- Drives the wheels of a small toy robot. Datum: the toy's middle; x runs along the axle, drawn to the right, in mm.
- Turning with it: a drive wheel, bore 1.44, from x −14 to −10.05; a gear, bore 1.74 and 1.4 wide, starting at x −8.1; a ratchet hub, bore 1.14, from x 11.4 to 14.
- Running free on it: a wheel, bore 1.60, from x 6.4 to 11.3.
- Bearings: bore 1.87 from x −9.95 to −8.6, and bore 1.60 from x 3.9 to 6.3. Both are split at the axle's height, and the axle is laid in with all its pieces on.
- The drive wheel goes on from the left end, all else from the right. Each pressed piece needs a positive stop.
- End float: 0.2 at most.
- Loads: 10 N upward at x ±11.7, and 6.5 mN m with the motor stalled.
- Indoor use; 200,000 a year.

Every pressed piece wants its own shoulder, and nothing may scrape over a seat that is not its own. So the axle steps down toward the right: 1.8 mm at the gear, 1.5 under the free wheel, 1.2 for the ratchet hub. The left end is 1.5 for the drive wheel. Each press has 0.06 mm of interference.

A collar 2.8 mm across and 0.4 thick stops the gear. With the drive wheel's hub it also straddles the left bearing, 0.1 mm clear on each side, which sets the end float.

The worst bending is at the right bearing's edge, 5.4 mm from the tyre's middle: 54 N mm on 0.33 mm³ gives 163 MPa. A stall twists the 1.2 mm end to 19 MPa. Low-carbon steel carries both.

At this volume I head it from 1.8 mm wire: the die thins the ends and upsets the collar, without chips.

CAD program (build123d, mm):

```python
"""Axle. It lies along z here: z is the toy's x, from the same middle."""

from build123d import *

GEAR_W, PINION_W, GEAR_GAP, END_PLAY = 1.4, 2.0, 0.4, 0.1
THRUST_H = 0.2
GEAR_L = PINION_W + GEAR_W + 2 * THRUST_H
TYRE_X = 10.4
AXLE_D = 1.5
AXLE_L = 28.0
AXLE_SEAT_D, AXLE_TIP_D, AXLE_COLLAR_D, AXLE_COLLAR_T = 1.8, 1.2, 2.8, 0.4
SECOND_X = -8.5
FIRST_X, AXLE_GEAR_X = SECOND_X + GEAR_W + GEAR_GAP, SECOND_X + AXLE_COLLAR_T
BAY_X = (SECOND_X - END_PLAY, FIRST_X + GEAR_L + END_PLAY)
BAY_WALL = 1.35
BAY_OUT = (BAY_X[0] - BAY_WALL, BAY_X[1] + BAY_WALL)
WEB_T = 0.9
DRIVE_HUB_X, RATCHET_X = BAY_OUT[0] - END_PLAY, TYRE_X + WEB_T + END_PLAY  # the axle's two shoulders


def axle_profile():
    """Radius and place along the axle. Gear, drive wheel and ratchet hub each stop on a shoulder, and pass only what is thinner than their bores."""
    end, lead = AXLE_L / 2, 0.2
    steps = [(AXLE_D, lead - end, DRIVE_HUB_X), (AXLE_SEAT_D, DRIVE_HUB_X, SECOND_X), (AXLE_COLLAR_D, SECOND_X, AXLE_GEAR_X),
             (AXLE_SEAT_D, AXLE_GEAR_X, AXLE_GEAR_X + GEAR_W - 0.1), (AXLE_D, AXLE_GEAR_X + GEAR_W + 0.1, RATCHET_X), (AXLE_TIP_D, RATCHET_X, end - lead)]
    return [(0, -end), (AXLE_D / 2 - lead, -end), *((d / 2, x) for d, *xs in steps for x in xs), (AXLE_TIP_D / 2 - lead, end), (0, end)]


with BuildPart() as part:
    with BuildSketch(Plane.XZ):
        Polygon(*axle_profile(), align=None)
    revolve(axis=Axis.Z)

result = part.part
```
